- Holds and shades the LED of a mouse's optics, and presses the board down so that the sensor stays seated on its lens.
- Datum: on the board's top, midway between two 2 mm holes at y ±5.8; x forward, z up, in mm. The board is 1.6 thick.
- LED: 5 across, axis at z 2.9, from x −5 to 3.6, shining forward.
- Prism: x 5 to 9, 4.6 wide, top at z 4.6. The light must reach it freely.
- Sensor: starts at x 11, 3.2 high. No stray light may reach it from the LED.
- Case: a fixed post comes down to z 7.35 at x 21.5. It should press with 1 to 2 N.
- 300,000 a year, at low cost.

Aiming, shading and clamping fit in one black ABS moulding, which saves a separate spring.

The body is a hood with 1.1 mm walls, open below and at the rear, so it drops over LED and prism. Its front wall stands between them and the sensor. A half-round saddle of 2.65 mm radius keeps the LED level.

From the hood's top a leaf reaches forward over the sensor: 11 mm long, 7.4 mm wide and 1.1 mm thick. A ridge at its tip stands at z 7.75, so the post bends it by 0.4 mm. With I = 0.82 mm⁴ that gives 3 × 2200 × 0.82 × 0.4 / 11.1³ = 1.6 N. The stress at its root is about 12 N/mm², low enough for a lasting load, though creep should be tested.

Two ears carry 1.8 mm pegs, which pass through the board and are melted into heads 3.2 mm across. They are moulded plain, because a head formed beforehand would be 1.2 mm too wide for the 2 mm holes. Each peg is 4.1 mm long: 1.6 mm for the board and 0.8 × (3.2 / 1.8)² = 2.5 mm to melt into the head.

The model, in CadQuery:

```python
"""LED clip. Here x runs rearward, and the brief's datum lies at x 63, y 0, z 0."""

import math
import cadquery as cq

DRAFT, ROOT = 0.6, 0.4  # ROOT: radius of inside corners
SLOPE = math.tan(math.radians(DRAFT))
PLAY = 0.15
PEG_D = 1.8
HEAD_D = 3.2
HEAD_T = 0.8
PEG_TAIL = HEAD_T * (HEAD_D / PEG_D) ** 2  # what melts into a head
BOARD_T = 1.6
LED_X = 68
LED_Z = 2.9
CLIP_X0, CLIP_X1, CLIP_W, CLIP_H, CLIP_T = 52.6, 68.6, 8.4, 7.2, 1.1
SPRING_X = 41.5
CLIP_PEGS = [(63, -5.8), (63, 5.8)]

clip = (
    cq.Workplane("XY")
    .center((CLIP_X0 + CLIP_X1) / 2, 0)
    .rect(CLIP_X1 - CLIP_X0, CLIP_W)
    .extrude(CLIP_H, taper=DRAFT)
)
cavity = (
    cq.Workplane("XY")
    .center(CLIP_X0 + CLIP_T + 10, 0)
    .rect(20, CLIP_W - 2 * CLIP_T)
    .extrude(CLIP_H - CLIP_T, taper=DRAFT)
)
clip = (
    clip.cut(cavity)
    .edges("|X")
    .edges(
        cq.selectors.BoxSelector(
            (CLIP_X0, -CLIP_W, CLIP_H - CLIP_T - 0.1),
            (CLIP_X1, CLIP_W, CLIP_H + 0.1),
        )
    )
    .fillet(ROOT)
)

# leaf spring, with a ridge at its tip
spring = (
    cq.Workplane("XZ")
    .moveTo(SPRING_X - CLIP_T / 2, CLIP_H)
    .threePointArc((SPRING_X, CLIP_H + CLIP_T / 2), (SPRING_X + CLIP_T / 2, CLIP_H))
    .lineTo(CLIP_X0 + CLIP_T / 2, CLIP_H)
    .lineTo(CLIP_X0 + CLIP_T / 2, CLIP_H - CLIP_T)
    .lineTo(SPRING_X - CLIP_T / 2, CLIP_H - CLIP_T)
    .close()
    .extrude(CLIP_W / 2 - 0.5, both=True)
)

# saddle that aims the LED
saddle_w = CLIP_W - 1
saddle_r = 2.5 + PLAY
saddle = (
    cq.Workplane("YZ", origin=(LED_X - 4, 0, 0))
    .moveTo(-saddle_w / 2, LED_Z)
    .lineTo(-saddle_r, LED_Z)
    .threePointArc((0, LED_Z + saddle_r), (saddle_r, LED_Z))
    .lineTo(saddle_w / 2, LED_Z)
    .lineTo(saddle_w / 2, CLIP_H - 0.5)
    .lineTo(-saddle_w / 2, CLIP_H - 0.5)
    .close()
    .extrude(CLIP_T)
)

# ears
ears = (
    cq.Workplane("XY")
    .center(CLIP_PEGS[0][0], 0)
    .slot2D(2 * CLIP_PEGS[1][1] + 4, 4, 90)
    .extrude(CLIP_T)
    .cut(
        cq.Workplane("XY")
        .center(CLIP_PEGS[0][0], 0)
        .rect(5, CLIP_W - 1)
        .extrude(CLIP_T)
    )
)

clip = clip.union(spring).union(saddle).union(ears)

# a heat stake's peg as moulded, before its tail is melted into a head
peg = (
    cq.Workplane("XZ")
    .polyline(
        [
            (0, -BOARD_T - PEG_TAIL),
            (PEG_D / 2 - PEG_TAIL * SLOPE, -BOARD_T - PEG_TAIL),
            (PEG_D / 2 + BOARD_T * SLOPE, 0),
            (0, 0),
        ]
    )
    .close()
    .revolve(360, (0, 0, 0), (0, 1, 0))
)
for x, y in CLIP_PEGS:
    clip = clip.union(peg.translate((x, y, 0)))

result = clip
```
